- Rear connection panel of a grinding machine, where the factory's air, water, drain and exhaust lines arrive.
- It closes an opening in a welded frame of 30 mm square steel tube with 4 mm walls: 508 mm wide, 175 mm high.
- Datum: the opening's centreline and lower edge.
- Drain tube, 38.1 mm, passes at x 120, z 24.3; exhaust tube, 60.3 mm, at x −210, z 134. Both need a rubber edge 2 mm thick all round.
- Five bulkhead unions for 8 mm hose: thread M16 × 1, nuts 19 mm across flats, tightened by spanner.
- Hoses get pulled when they are connected.
- Dry indoor air, with occasional drips.
- Quantity: 50 a year.

Pulled hoses ask for a stiff plate, so it is 4 mm S235, the same thickness as the frame's tube walls. It is welded into the frame and powder-coated with it. Laser cutting gives the outline and all seven holes at once. A plate exactly as large as its opening, 508 × 175 mm, wouldn't go into a frame that comes out of welding slightly small. So this one stays 1 mm clear at each end and at the top edge, which makes it 506 × 174 mm. It stands on the lower rail, which sets the height of the holes, and the weld fills the gap.

The tube holes are 42.1 and 64.3 mm, each 4 mm over its tube for the rubber edge. The five unions sit in one row at z 116, between exhaust and drain. Their 45 mm pitch leaves 23 mm between the nuts' corners for a spanner. Their 16.5 mm holes give the threads 0.5 mm of play.

The drain passes so low that only 3.2 mm of plate is left under its hole. I accept that, because the frame's lower rail lies directly beneath. But the weld leaves out the lower edge from x 90 to x 150: a 3 mm bead there would leave only 0.2 mm of the strip that the rubber edge grips.

The model, in CadQuery:

```python
"""Service plate.

The origin is on the floor, under the middle of the machine's front face. x runs to the right as seen from the front,
y to the rear, z up. The opening's lower edge lies at z = 674.
"""

import math
import cadquery as cq

GROMMET_WALL = 4
WIDTH = 600
DEPTH = 1700
SIDE = WIDTH / 2
RETURN = 16
WAIST_Z = 876
SEAM = 6
LATCH_Z = 656
LATCH_RISE = 3
TUBE = 30
TUBE_R = 5
CAGE_X = SIDE - RETURN - TUBE / 2
CAGE_IN = CAGE_X - TUBE / 2
LATCH_RAIL_Z = LATCH_Z + LATCH_RISE
WAIST_RAIL_Z = WAIST_Z + SEAM / 2 - TUBE / 2
REAR_POST_Y = DEPTH - RETURN - TUBE / 2
SERVICE_Y = REAR_POST_Y - TUBE / 2 + TUBE_R
UNION_D = 16
DRAIN_D = 38.1
DRAIN_AT = (120, 920, 706)
EXHAUST_D = 60.3
EXHAUST_AT = (-210, 992, 808)
DRAIN_FALL = 0.6
DRAIN_EXIT = (DRAIN_AT[0], DRAIN_AT[2] - (SERVICE_Y - DRAIN_AT[1]) * math.tan(math.radians(DRAIN_FALL)))
BOARD_T = 4
WELD_GAP = 1  # at both ends and the top edge; the plate stands on the lower rail
UNIONS = [(x, 790) for x in (-130, -85, -40, 5, 50)]  # air, process water, coolant in and out, separator drain

plate = (
    cq.Workplane("XZ", origin=(0, SERVICE_Y, 0))
    .moveTo(0, (LATCH_RAIL_Z + WAIST_RAIL_Z - WELD_GAP) / 2)
    .rect(2 * (CAGE_IN - WELD_GAP), WAIST_RAIL_Z - LATCH_RAIL_Z - TUBE - WELD_GAP)
    .pushPoints(UNIONS)
    .circle((UNION_D + 0.5) / 2)
    .pushPoints([DRAIN_EXIT])  # no weld on the lower edge beneath it, from x 90 to x 150
    .circle((DRAIN_D + GROMMET_WALL) / 2)
    .pushPoints([(EXHAUST_AT[0], EXHAUST_AT[2])])
    .circle((EXHAUST_D + GROMMET_WALL) / 2)
    .extrude(-BOARD_T)
)

result = plate
```
